A toothed belt turns the hollow input shaft of a painting robot's forearm-roll reducer, and this is the driven pulley. Measured outward from the shaft's end face, the 9 mm wide belt of 5 mm HTD pitch runs from 2.25 to 11.25 mm; the shaft end is 53.96 mm across with a 36 mm bore and four M3 threads on a 46 mm circle, and a slowly turning tube of 33 mm with wires in it passes through the middle. The motor's pulley has 20 teeth and a rim only at the belt's outward edge, the reduction is 2:1, peak torque here, with the reducer's losses, is 7.8 N m at about 2,000 rpm, and one goes into each of 300 robots a year.

Two to one against 20 teeth means 40 teeth, 62.5 mm across. The belt pulls only 7.8 / 0.0318 ≈ 245 N, so 6061-T6 is strong enough and keeps the spinning mass low. It is turned, then its grooves and holes are milled, and it is anodised against belt wear.

The motor's pulley guides the belt's outward edge, so this one needs a rim only on the shaft side: 68 mm across and 3.5 mm thick. Between them the two rims hold the belt in line.

A 54 mm recess, 2 mm deep, centres the pulley on the shaft. It lies inside the rim, where 7 mm of metal surrounds it. Under the grooves only 2 mm would be left.

The 36 mm bore continues the shaft's own and clears the wire tube by 1.5 mm all round. Four M3 screws clamp the pulley, each carrying about 85 N.

The part in CadQuery (millimetres):

```python
"""Roll pulley. z = 0 is the rim's face on the shaft side and +z points outward; the shaft's end face seats at z = 2."""

import math
import cadquery as cq

CLEAR = {3: 3.4, 4: 4.5, 5: 5.5, 6: 6.6, 8: 9, 10: 11, 12: 14, 14: 15.5, 16: 18}
BELT_PITCH = 5
PITCH_LINE = 0.57
GROOVE = (3.4, 2.2)
J4_TEETH = 40
J4_PULLEY_SCREW_R = 23

J4_PULLEY_R = round(J4_TEETH * BELT_PITCH / math.tau - PITCH_LINE, 2)
J4_PULLEY_TEETH_Z = (3.5, 14.5)
outside = [(34, 0), (34, 3.5), (J4_PULLEY_R, 3.5), (J4_PULLEY_R, 14.5)]
bore = [(27.5, 0), (27, 0.5), (27, 2), (18, 2), (18, 14), (18.5, 14.5)]

pulley = (
    cq.Workplane("XZ")
    .polyline(outside + bore[::-1])
    .close()
    .revolve(360, (0, 0, 0), (0, 1, 0))
)

z0, z1 = J4_PULLEY_TEETH_Z
grooves = (
    cq.Workplane("XY", origin=(0, 0, z0))
    .polarArray(J4_PULLEY_R - GROOVE[1] + 4, 0, 360, J4_TEETH)
    .slot2D(8, GROOVE[0])
    .extrude(z1 - z0)
)

screws = (
    cq.Workplane("XY", origin=(0, 0, 2))
    .polarArray(J4_PULLEY_SCREW_R, 0, 360, 4)
    .circle(CLEAR[3] / 2)
    .extrude(12.5)
)

result = pulley.cut(grooves).cut(screws)
```
